A spinning lidar stands on a 12 mm seat plate above a rover's mast plate, and this part fills the space between the two. The lidar sees 15.5 degrees below the horizontal, from 56.5 mm above its base. Camera housings 40 mm high stand on the mast plate as far as 152 mm from the lidar's axis and must stay out of view. Both plates take four M4 screws and two 4 mm dowels on a 55 mm circle, and the dowels fix the lidar's heading. The screws are 90 degrees apart, and the dowels lie opposite each other, each midway between two screws. Lidar, seat and a target on top weigh 2.1 kg, with their centre 104 mm above the mast plate. Allow for 5 g sideways. Twenty a year, outdoors.

The view sets the height. The lowest beam drops 42 mm by the far edge of the cameras, so the lidar's eye must be at least 82 mm above the mast plate. Seat and lidar alone give 68.5. A 33 mm riser makes it 101.5, with 19 mm to spare.

It is a ring turned from 6061-T6, 70 mm outside and 40 mm inside, faced to length so that the lidar stands level. The bore takes out a third of the metal, and the 55 mm circle lies in the middle of the 15 mm wall.

Four 4.5 mm holes let the screws run right through from plate to seat. Two 4 mm holes are reamed for the dowels, because clearance holes would let the heading shift. The jolt makes 11 N m, about 140 N in each of two screws.

CAD program (FreeCAD, mm):

```python
"""Lidar riser."""

import math

import FreeCAD as App
import Part
from FreeCAD import Vector

DOWN = Vector(0, 0, -1)
CLEAR = {3: 3.4, 4: 4.5, 5: 5.5, 6: 6.6, 8: 9.0}
LEAD_IN = 0.4
RISER_D, RISER_H, RISER_BORE, RISER_PCD = 70, 33, 40, 55


def circle_of(diameter, count, start=0):
    turns = [math.radians(start + 360 * k / count) for k in range(count)]
    return [(diameter / 2 * math.cos(a), diameter / 2 * math.sin(a)) for a in turns]


def rod(at, way, d, length):
    return Part.makeCylinder(d / 2, length, at, way)


def lead(at, way, d):
    return Part.makeCone(d / 2 + LEAD_IN, d / 2, LEAD_IN, at, way)


def reamed(at, way, d, depth):
    """A reamed hole right through, with a lead-in at each mouth."""
    far = at + way * depth
    return [rod(at, way, d, depth), lead(at, way, d), lead(far, way * -1, d)]


RISER_DOWELS = circle_of(RISER_PCD, 2, 90)  # they set the lidar's heading


def riser_dowel_holes(depth):
    return [hole for x, y in RISER_DOWELS for hole in reamed(Vector(x, y, depth), DOWN, 4, depth)]


def eased(r, height, lead=0.5):
    """A cylinder with a chamfer at each end."""
    cylinder = Part.makeCylinder(r, height)
    rims = [e for e in cylinder.Edges if isinstance(e.Curve, Part.Circle)]
    return cylinder.makeChamfer(lead, rims)


RISER_HOLES = [rod(Vector(x, y, RISER_H), DOWN, CLEAR[4], RISER_H) for x, y in circle_of(RISER_PCD, 4, 45)] + riser_dowel_holes(RISER_H)

riser = eased(RISER_D / 2, RISER_H).cut(Part.makeCylinder(RISER_BORE / 2, RISER_H))
for hole in RISER_HOLES:
    riser = riser.cut(hole)

result = riser.removeSplitter()
Part.show(result)
```
